Design the body that encloses a steering gear motor beside a small robot's wheel and ties its gear case to the wheel carrier.

- Datum: kingpin axis at floor level; x outboard, y toward the motor, z up.
- Carrier: flat bosses at y = 44 with M5 threads at x = ±8, z = 77 and 93.
- Gear case: its flat underside lies at z = 177; its M4 screws come down at (28.5, 56) and (28, 95).
- Motor: 42 mm across, hangs from the gear case on the axis (8.0, 75.8) down to z = 67. A 20 mm plug is pushed onto its tail from below afterwards.
- Tyre wall at x = 38. Between z = 128 and 168, stay 42 mm clear of the kingpin axis. At full lock the suspension arm also comes close there, to (8, 44), (3, 48) and (−8, 54).
- Load: 32 N m about the kingpin.
- Wet and dirty; swings with the wheel.
- 100 a year.

The steering torque enters at the top and leaves through four screws low on one side. At about 75 mm from the kingpin, 32 N m is some 430 N sideways, so a closed tower is better than an open bracket. At 100 a year I mill it from 6061-T6 and anodise it; a casting would need a pattern and still be machined on the same faces.

A 43 mm bore leaves 0.5 mm round the motor and ends in a 4 mm floor. A 22 mm hole there lets the plug through. The outboard face stands at x = 33, 5 mm from the tyre, with 3.5 mm of wall beside the bore. Two shallow flutes in that face leave 2 mm.

The M5 screws sit behind the motor. Their 10 mm access holes therefore run in from the far face, across the empty bore, and the screws go in before the motor. A thicker pad, 32 mm high, surrounds them and gives a flat face on which the holes are to be sealed. Its inboard side stands at x = −18, which leaves 3 mm of flat between the holes and the 2 mm radius on its corner. With that side at x = −15, the radius starts at x = −13, right at the edge of two of the holes, and a seal finds no flat there. Two M4 threads in the top take the gear case.

The part in OpenSCAD (millimetres):

```openscad
// Steering housing A.

$fn = 96;

AXLE_Z = 85;
BOSS_PITCH = 16;
BOSS_Y = 44;
MODULE = 1.25;
FIXED_TEETH = 34;
IDLER_TEETH = 35;
PINION_TEETH = 18;
GEAR_LINE = 84;  // degrees from outboard to the steering motor
MOTOR_D = 42;
PLUG_HOLE = 22;
PAD_Y = 102;
HOUSING_Z = 58;
CASE_Z = 177;
CASE_SCREWS = [[28.5, 56], [28, 95]];
FLUTE_Z = [146, 159];
FLUTE_W = 6;
FLUTE_START = [47.5, 62];
FLUTE_CUTTER = 32;
FLUTE_L = 50;
PITCH = 0.7;  // M4
UP = [0, 0, 0];  // rotations that point z each way
DOWN = [180, 0, 0];
AHEAD = [-90, 0, 0];
BACK = [90, 0, 0];
BOTH = [1, -1];
eps = 0.01;

IDLER_R = MODULE * (FIXED_TEETH + IDLER_TEETH) / 2;
MOTOR_R = IDLER_R + MODULE * (IDLER_TEETH + PINION_TEETH) / 2;
MOTOR_AT = MOTOR_R * [cos(GEAR_LINE), sin(GEAR_LINE)];

function boss_spots(y, z = 0) =
    [for (i = BOTH, k = BOTH) [i * BOSS_PITCH / 2, y, z + k * BOSS_PITCH / 2]];

// Holes from these points; lead is the width of a 45 degree lead-in or countersink.
module drill(d, depth, points, way = DOWN, lead = 0) {
    for (p = points) translate(p) rotate(way) translate([0, 0, -eps]) {
        cylinder(h = depth + eps, d = d);
        if (lead > 0)
            cylinder(h = lead + eps, r1 = d / 2 + lead + eps, r2 = d / 2);
    }
}

// Blind tapped holes, drilled three pitches deeper.
module tap(d, depth, points, way = DOWN) {
    drill(d, depth, points, way);
    drill(d - PITCH, depth + 3 * PITCH, points, way);
}

// A convex outline round circles (x, y, radius).
module outline(rounds) {
    hull()
        for (c = rounds) translate([c[0], c[1]]) circle(r = c[2]);
}

// The motor tower from above.
module steering_outline() {
    outline([
        [MOTOR_AT[0], MOTOR_AT[1], MOTOR_D / 2 + 4],
        [30, BOSS_Y + 3, 3],
        [CASE_SCREWS[1][0], CASE_SCREWS[1][1], 5],
        [13, BOSS_Y + 3, 3]
    ]);
}

module pad_outline() {
    outline([
        [-18 + 2, BOSS_Y + 2, 2],
        [33 - 3, BOSS_Y + 3, 3],
        [33 - 5, PAD_Y - 5, 5],
        [-18 + 2, PAD_Y - 2, 2]
    ]);
}

module flute() {
    linear_extrude(FLUTE_W)
        hull()
            for (y = [0, FLUTE_L])
                translate(FLUTE_START + [0, y]) circle(d = FLUTE_CUTTER);
}

module steering_housing_a() {
    difference() {
        union() {
            translate([0, 0, HOUSING_Z])
                linear_extrude(CASE_Z - HOUSING_Z) steering_outline();
            translate([0, 0, AXLE_Z - 16])
                linear_extrude(32) pad_outline();  // leaves 3 mm of flat round the access holes
        }
        drill(MOTOR_D + 1, CASE_Z - HOUSING_Z - 4, [[MOTOR_AT[0], MOTOR_AT[1], CASE_Z]], DOWN, 0.5);
        drill(PLUG_HOLE, 5, [[MOTOR_AT[0], MOTOR_AT[1], HOUSING_Z]], UP);  // the motor is plugged in from below
        drill(5.5, 5, boss_spots(BOSS_Y, AXLE_Z), AHEAD);
        drill(10, PAD_Y - BOSS_Y - 3, boss_spots(PAD_Y, AXLE_Z), BACK);  // the screws go in before the motor
        tap(4, 8, [for (p = CASE_SCREWS) [p[0], p[1], CASE_Z]]);
        for (z = FLUTE_Z) translate([0, 0, z]) flute();
    }
}

steering_housing_a();
```
